The carcass of a tall cabinet is open at the rear and needs a thin panel that closes it and holds it square.

Use the middle of the opening as datum. The panel drops into a recess 344 mm wide, 1,240 mm high and 3 mm deep, with 10 mm corner radii. Left and right the recess is cut into the posts, 12 mm wide. At top and bottom the panel lies on rails. Pilot holes for 3 mm pan-head screws are ready: in the posts 167 mm to each side, at 100, 300 and 500 mm above and below the middle, and in the rails on the centre line, 600 mm above and below.

The posts move apart or together slightly with the damp. The buyer fits the panel to the finished frame, with a screwdriver. We need 2,000 a year, white.

I choose 3 mm plywood, lacquered white. It fills the recess flush, hardly changes size in damp air and is stiff in its own plane, which is what keeps a tall frame from leaning.

The panel is 343.5 x 1,239.5 mm, so it has 0.25 mm of play on every edge. That is enough to drop in by hand and little enough for the recess itself to show whether the frame is square. The corners have the recess's 10 mm radius, so they need no hand fitting.

The 14 holes are 3.5 mm for 3 mm screws. The extra 0.5 mm takes up errors in boring and small movements of the posts, while the pan heads clamp the sheet. Each side hole keeps 3 mm of wood to the panel's edge. The outline and holes are cut in one setting.

CAD program (OpenSCAD, mm):

```openscad
// Back.

$fn = 96;

OPENING = 320;
SIDE_H = 1250;
HALF = OPENING / 2;
PANEL_T = 3;
PLAY = 0.25;
REBATE_W = 12;
BACK_R = 10;
BACK_H = SIDE_H - 10;
BACK_W = OPENING + 2 * REBATE_W;
BACK_HOLE = 3.5;
BACK_SET = 7;  // from the posts' inner edge
BACK_PITCH = 200;  // up the posts; one more screw in each back rail
BACK_ROWS = [for (k = [0:5]) (k - 2.5) * BACK_PITCH];  // from the back's middle
BACK_END = 3 * BACK_PITCH;
BACK_SCREWS = [
    for (s = [-1, 1], z = BACK_ROWS) [s * (HALF + BACK_SET), z],
    [0, BACK_END],
    [0, -BACK_END]
];

module back() {
    translate([0, 0, -PANEL_T])
        linear_extrude(PANEL_T)
            difference() {
                offset(r = BACK_R)
                    offset(delta = -BACK_R)
                        square([BACK_W - 2 * PLAY, BACK_H - 2 * PLAY], center = true);
                for (p = BACK_SCREWS)
                    translate(p)
                        circle(d = BACK_HOLE);
            }
}

back();
```
